A tin astronaut wears headphones over a closed helmet. They are mainly decoration, but they should also help to hold the helmet's two halves together at the ears.

Measure from the helmet's centre. The helmet is a ball of 16 mm radius, with its seam running over the crown and down through both ears. At each ear, level with the centre, it has two slots, one in the front half and one in the rear half. Each slot is 4 mm tall. Its edge nearer the ear is an arc of 4.83 mm radius about the ear's axis, and the slot is open for 1.4 mm beyond that. The skin is 0.25 mm thick, and a little flatter there than the ball: at the slots' inner edges its outside lies 15.0 mm from the centre along the ear's axis in the front half, and 14.9 mm in the rear half.

The inside of the helmet can't be reached once it is closed. Handling is the only load, in dry rooms. Quantity: 50,000 a year.

Band and both ear cups are one pressing of 0.25 mm DC01 sheet, so nothing has to be joined. The press forms it with the cups standing out level, in the direction of the draw; they are folded down once the band lies on the helmet.

The band is 4.8 mm wide, with an inside radius of 17.05 mm that clears the 16 mm ball. Its edges are rolled down, which stiffens the thin arch. Each cup is a stepped dome, 10.2 mm across and 2.9 mm high.

With no access from inside, the fixing has to work from outside. Each cup has a 3 mm tab at its front and rear, curved like the slot's edge with 0.02 mm of clearance. A blade through the open side of the slot tucks the tab under by 45°. One tab hooks the front half and the other the rear half, so the cup ties the seam.

CAD program (CadQuery, mm):

```python
"""Headband. Band and cups in one pressing. It is laid on the helmet, and the cups are folded down, with their tabs in its slots."""

import math
import cadquery as cq

TIN = 0.25
TAB_R = 0.15
CUP_R, CUP_AT, CUP_TAB_W = 5.1, 15.3, 3
CUP_TAB = (0.6, (45, TAB_R), 1.6)  # tucked under the skin by a blade through the open side of its slot
CUP_PROFILE = [(CUP_R, 1.5, 1.2), (4, 1.85, 0.3), (3.6, 2.4, 0.8), (2.4, 2.9, 0.5)]  # shoulder, step, dome and flat top: radius, height, round
BAND_R, BAND_RISE, BAND_W, BAND_EDGE, BAND_DEEP = 17.3, 0.6, 4.8, 1.3, 1.35


def rounded(corners):
    """A polygon with round corners: x, y, radius."""
    outline = cq.Wire.makePolygon([cq.Vector(x, y) for x, y, _ in corners], close=True)
    for x, y, r in corners:
        if r:
            corner = min(outline.Vertices(), key=lambda v: (v.Center() - cq.Vector(x, y)).Length)
            outline = outline.fillet2D(r, [corner])
    return outline


def both_sides(corners):
    """Corners of the right half, and their mirror image."""
    return (*corners, *((-c[0], *c[1:]) for c in corners[::-1]))


def bent_tabs():
    """The cups' tabs as they stand when they are set, from their first bend on."""
    land, (angle, inner), length = CUP_TAB
    outer = inner + TIN
    bend = math.radians(angle)
    s, c = math.sin(bend), math.cos(bend)
    centre = CUP_R - outer
    arc = math.degrees(CUP_TAB_W / (CUP_R - TIN / 2))
    return (
        cq.Workplane("XY", origin=(CUP_AT - land, centre, 0))
        .moveTo(0, outer)
        .threePointArc((-outer * math.sin(bend / 2), outer * math.cos(bend / 2)), (-outer * s, outer * c))
        .line(-length * c, -length * s)
        .line(TIN * s, -TIN * c)
        .line(length * c, length * s)
        .threePointArc((-inner * math.sin(bend / 2), inner * math.cos(bend / 2)), (0, inner))
        .close()
        .revolve(arc, (0, -centre, 0), (1, -centre, 0))
        .rotate((0, 0, 0), (1, 0, 0), -arc / 2)
        .mirror("XZ", union=True)
        .mirror("YZ", union=True)
    )


def cup_form(wall):
    """A stepped dome with a flat top."""
    outline = rounded(both_sides(((CUP_R, -CUP_R, 0), *CUP_PROFILE)))
    if wall:
        outline = outline.offset2D(-wall)[0]
    section = cq.Sketch().face(outline).push([(CUP_R, 0)]).rect(2 * CUP_R, 4 * CUP_R, mode="i")
    return (
        cq.Workplane("XY")
        .placeSketch(section)
        .revolve(360, (0, 0, 0), (0, 1, 0))
        .rotate((0, 0, 0), (0, 0, 1), -90)
        .translate((CUP_AT, 0, 0))
    )


def phones_form(wall):
    """An arch over the helmet, with its edges rolled down, that runs into a cup at each end."""
    r, half, edge = BAND_R - wall, BAND_W / 2 - wall, BAND_EDGE - wall
    section = rounded(((0, -half, 0), (r, -half, edge), (r, half, edge), (0, half, 0)))
    cup = cup_form(wall)
    return (
        cq.Workplane("XY")
        .newObject([section])
        .toPending()
        .revolve(180, (0, 0, 0), (0, -1, 0))
        .translate((0, 0, BAND_RISE))
        .union(cup)
        .union(cup.rotate((0, 0, 0), (0, 0, 1), 180))
    )


def phones_scrap():
    """All that the trimming edge takes off the drawn shell."""
    land = CUP_TAB[0]
    below = cq.Workplane("XY").box(2 * CUP_AT, 4 * CUP_R, BAND_R, centered=(True, True, False)).translate((0, 0, -BAND_R))
    # what the trim leaves standing for the tabs, as far as their first bend
    lands = (
        cq.Workplane("XY")
        .rarray(2 * CUP_AT - land, 2 * CUP_R - TIN, 2, 2)
        .box(land, 1.6, CUP_TAB_W)
    )
    return (
        cq.Workplane("XZ", origin=(0, 0, BAND_RISE))
        .circle(BAND_R - BAND_DEEP)
        .extrude(2 * CUP_R, both=True)
        .intersect(cq.Workplane("XY").box(2 * CUP_AT, 8 * CUP_R, 4 * BAND_R))
        .union(below.union(below.translate((0, CUP_R, 0))).union(below.translate((0, -CUP_R, 0))))
        .cut(lands)
    )


outside = phones_form(0)
inside = phones_form(TIN)

result = outside.cut(inside).cut(phones_scrap()).union(bent_tabs())
```
